Four cable conduits leave a turning monitor and must reach the deck without being dragged at their terminals. Positions are from the midpoint between two M4 screws, 43.5 mm above the deck on a flat rib, whose face leans in by 1.5° toward its foot.

- The screws stand 16 mm apart, side by side. They also hold a sensor box 50 mm wide and 26 mm high, which sits on top of this part.
- Conduits are 10 mm across. Seen from outside, they come down at 22 mm to the left and at 30, 43 and 56 mm to the right, and each needs a cable tie 3.6 mm wide.
- They should leave outward, close to the deck, some 150 mm from the pan axis; the rib's face is 64 mm from it.
- On the deck they must lie under the pan gearmotor, which turns with the monitor and sweeps round 22 mm above the deck.
- The part turns through 340° and must not touch the deck.
- It takes the pull of the leads at every turn.
- Outdoors, stepped over, hosed down. 400 a year.

Two flat areas at an angle make this a sheet part: 2 mm stainless 304, laser cut and bent once, then tumbled so that its edges do not cut the conduits.

The upright leg is 40 mm wide and lies under the sensor box, so the box's own screws hold both. The bend starts 13.5 mm below the screws, just under the box's lower edge.

A bend of 77°, not 90°, and the lean of the rib let the ramp fall by 14.5°. Over its 88 mm it comes down to about 4 mm above the deck, low enough to lay the conduits down and still clear when it turns.

The ramp widens to 103 mm over its last part to reach all four lanes. Every conduit has a 5 × 3 mm slot 6.5 mm to each side, 8 mm from the end; neighbours share one, so six slots serve four ties. Tied there, the conduits pull on the ramp and not on the box or the motors. All free corners are rounded.

CAD program (CadQuery, mm):

```python
"""Conduit guide. Its leg lies on z = 0, against the rib, with the origin midway between the screws; x points upward and z outward."""

import cadquery as cq

BOX_SCREWS = (-8, 8)
GUIDE_T, GUIDE_BEND_R, GUIDE_BEND = 2, 2, 77  # the guide turns with the monitor, and lays all four conduits on the deck, under the pan gearmotor's sweep
GUIDE_W, GUIDE_TOP, GUIDE_DROP, GUIDE_L = 40, 9, 13.5, 88  # its leg, which lies under the sensor box, and its ramp
GUIDE_PITCH, GUIDE_SLOT, GUIDE_END = 13, (5, 3), 8  # slots for the ties, and their distance from the ramp's end
GUIDE_LANES = {"sensors": 22, **{name: -30 - k * GUIDE_PITCH for k, name in enumerate(("elevation motor", "actuator", "pan motor"))}}
GUIDE_HINGE = ((-GUIDE_DROP, 0, GUIDE_T + GUIDE_BEND_R), (-GUIDE_DROP, 1, GUIDE_T + GUIDE_BEND_R))


def guide_leg():
    return (
        cq.Workplane("XY")
        .moveTo((GUIDE_TOP - GUIDE_DROP) / 2, 0)
        .rect(GUIDE_TOP + GUIDE_DROP, GUIDE_W)
        .extrude(GUIDE_T)
        .edges("|Z and >X")
        .fillet(4)
        .faces(">Z")
        .workplane(origin=(0, 0, GUIDE_T))
        .pushPoints([(0, y) for y in BOX_SCREWS])
        .hole(2 * 2.25)
    )


def guide_bend():
    return (
        cq.Workplane("YZ", origin=(-GUIDE_DROP, 0, 0))
        .moveTo(0, GUIDE_T / 2)
        .rect(GUIDE_W, GUIDE_T)
        .revolve(GUIDE_BEND, (0, GUIDE_T + GUIDE_BEND_R), (1, GUIDE_T + GUIDE_BEND_R))
    )


def guide_ramp():
    """From the bend toward -x; each conduit has a slot on either side."""
    slots = sorted({lane + side * GUIDE_PITCH / 2 for lane in GUIDE_LANES.values() for side in (-1, 1)})
    left, right, neck, wide = slots[0] - 6, slots[-1] + 6, GUIDE_W / 2, 2.5 * GUIDE_END - GUIDE_L
    ramp = (
        cq.Workplane("XY")
        .polyline([(0, neck), (-8, neck), (wide, right), (-GUIDE_L, right), (-GUIDE_L, left), (wide, left), (-8, -neck), (0, -neck)])
        .close()
        .extrude(GUIDE_T)
        .edges("|Z and (not >X)")
        .fillet(5)
    )
    ties = (
        cq.Workplane("XY")
        .pushPoints([(GUIDE_END - GUIDE_L, y) for y in slots])
        .rect(*GUIDE_SLOT)
        .extrude(GUIDE_T)
        .edges("|Z")
        .fillet(0.6)
    )
    return ramp.cut(ties)


ramp = guide_ramp().translate((-GUIDE_DROP, 0, 0)).rotate(*GUIDE_HINGE, GUIDE_BEND)

result = guide_leg().union(guide_bend()).union(ramp)
```
